- Job: the lower edge of a multirotor's right side truss, where the truss tapers up to the rear motor beam.
- Datum: the point where its centre line meets that of the lower rail, a 20 mm square aluminium tube that falls 1.5° aft.
- From there it rises 23.5° aft and ends on a vertical plane 340 mm aft.
- A vertical post, 20 mm square, stands on its top face 285 mm aft. A cross tube, 20 mm square, butts on its inner face 330 mm aft.
- Three flat plates lie on its outer face, flush with the neighbouring tubes. Their 4 mm rivets are 16, 34, 165, 241, 289 and 354 mm along the rail.
- At full thrust: about 750 N of tension, and 20 N m of bending at the ends.
- Outdoors, on damp grass. Two a year.

The plates need a face flush with 20 mm neighbours, so I use the same 20 × 20 × 2 tube in 6061-T6, which welds to them without steps. At the ends, 20 N m over 787 mm³ gives 25 MPa, and the pull adds 5.5 on the 136 mm² that a rivet hole leaves. Beside a weld this alloy still yields at about 110.

The tube is sawn from stock. The front end is cut 12.5° off square, half of the 25° bend between the two rails, so both tubes meet with equal faces. The rear end is cut 23.5° off square and so stands vertical, in line with the end of the truss.

The rivets need six holes of 4.1 mm, through the outer wall only. Without them none of the three plates can be fastened. They are drilled after welding, through the plates, at 16, 34, 165, 241, 289 and 354 mm from the datum along the rail. They lie on the centre line, where vertical bending stresses the wall least.

The part in CadQuery (millimetres):

```python
"""Right tail rail. The origin is the datum; z runs aft along the rail, y points to its top face and x to its outer face."""

import math
import cadquery as cq

ROTOR_X = 900
BEAM_W = 40
END_X = ROTOR_X + BEAM_W / 2
TUBE = (20, 20, 2)
LOW_ANGLE = -1.5  # lower rail
KNEE_X, TAIL_ANGLE = 580, 23.5  # where the tail rail starts to rise
RIVET_HOLE = 4.1
RIVETS_AT = (16, 34, 165, 241, 289, 354)  # from the datum along the rail

width, depth, wall = TUBE
spare = 2 * depth
length = (END_X - KNEE_X) / math.cos(math.radians(TAIL_ANGLE))
# rise of each sawn end from the centre line to the top face
KNEE_MITRE = depth / 2 * math.tan(math.radians((TAIL_ANGLE - LOW_ANGLE) / 2))
END_MITRE = depth / 2 * math.tan(math.radians(TAIL_ANGLE))

bar = (
    cq.Workplane("YZ")
    .polyline([
        (-depth / 2, -KNEE_MITRE),
        (depth / 2, KNEE_MITRE),
        (depth / 2, length + END_MITRE),
        (-depth / 2, length - END_MITRE),
    ])
    .close()
    .extrude(width / 2, both=True)
)
bore = (
    cq.Workplane("XY")
    .workplane(offset=-spare)
    .rect(width - 2 * wall, depth - 2 * wall)
    .extrude(length + 2 * spare)
)

# in the outer wall only; drilled after welding, through the plates
rivet_holes = (
    cq.Workplane("YZ", origin=(width / 2, 0, 0))
    .pushPoints([(0, distance) for distance in RIVETS_AT])
    .circle(RIVET_HOLE / 2)
    .extrude(-(wall + 4))
)

result = bar.cut(bore).cut(rivet_holes)
```
